Hold down a 24 kg battery in a driverless truck. It lies in a tray that keeps it from moving fore and aft, so your part must hold it down and from side to side.

Datum: the tray's floor, at the middle of the battery. The battery is 400 mm across the truck, 170 fore and aft, and 250 high. Its terminals and plugs leave a band 82 mm wide free across the top. M6 threads lie under the tray's floor, 224 mm to each side of the middle, with screws from above; the tray ends at 240. A foam strip, 40 mm wide and 6 thick, is to be squeezed by 2 mm on top of the case.

Count on 1 g in any direction from bumps and braking. Technicians swap the battery with a hex key. 200 a year.

At 1 g the battery pulls with only 240 N, or 120 N on each leg, so a light bridge over the case does it. A strip of 3 mm S235, 40 wide like the foam, is laser-cut, bent four times and zinc-plated. It stays 21 mm clear of the terminals on each side.

The legs stand 401 apart inside, half a millimetre from the case at each end, so they also stop it from sliding sideways. The top's underside lies at 254: 250 of battery and 6 of foam, less the 2 of squeeze. The foam takes up the scatter of case and bends and keeps steady pressure on the lid.

Each foot runs out to 240, flush with the tray, and has one 6.6 hole at 224 for the M6 screw. Two screws free the battery. All bends have a 3 mm inner radius, equal to the thickness.

CAD program (CadQuery, mm):

```python
"""Battery strap."""

import cadquery as cq

BATTERY = (170, 400, 250)
TRAY_T = 3
TRAY_HALF = 240
TRAY_SCREW = (60, 224)
STRAP_W, PAD_T, PAD_SQUEEZE = 40, 6, 2
CLEAR = {3: 3.4, 4: 4.5, 5: 5.5, 6: 6.6, 8: 9, 10: 11, 12: 13.5, 20: 21}
SIDES = (-1, 1)

half, high = BATTERY[1] / 2 + 0.5, BATTERY[2] + PAD_T - PAD_SQUEEZE
outer, top = half + TRAY_T, high + TRAY_T

part = (
    cq.Workplane("YZ")
    .polyline([
        (-TRAY_HALF, 0), (-half, 0), (-half, high), (half, high), (half, 0), (TRAY_HALF, 0),
        (TRAY_HALF, TRAY_T), (outer, TRAY_T), (outer, top), (-outer, top), (-outer, TRAY_T), (-TRAY_HALF, TRAY_T),
    ])
    .close()
    .extrude(STRAP_W / 2, both=True)
)

# inside of the bends
part = (
    part.edges("|X")
    .edges(cq.selectors.BoxSelector((-STRAP_W, -outer - 1, TRAY_T - 1), (STRAP_W, outer + 1, high + 1)))
    .fillet(TRAY_T)
)

# outside of the bends
part = (
    part.edges("|X")
    .filter(lambda e: abs(e.Center().y) < TRAY_HALF - 1 and (e.Center().z < 1 or e.Center().z > top - 1))
    .fillet(2 * TRAY_T)
)

holes = (
    cq.Workplane("XY")
    .pushPoints([(0, side * TRAY_SCREW[1]) for side in SIDES])
    .circle(CLEAR[6] / 2)
    .extrude(TRAY_T)
)

result = part.cut(holes)
```
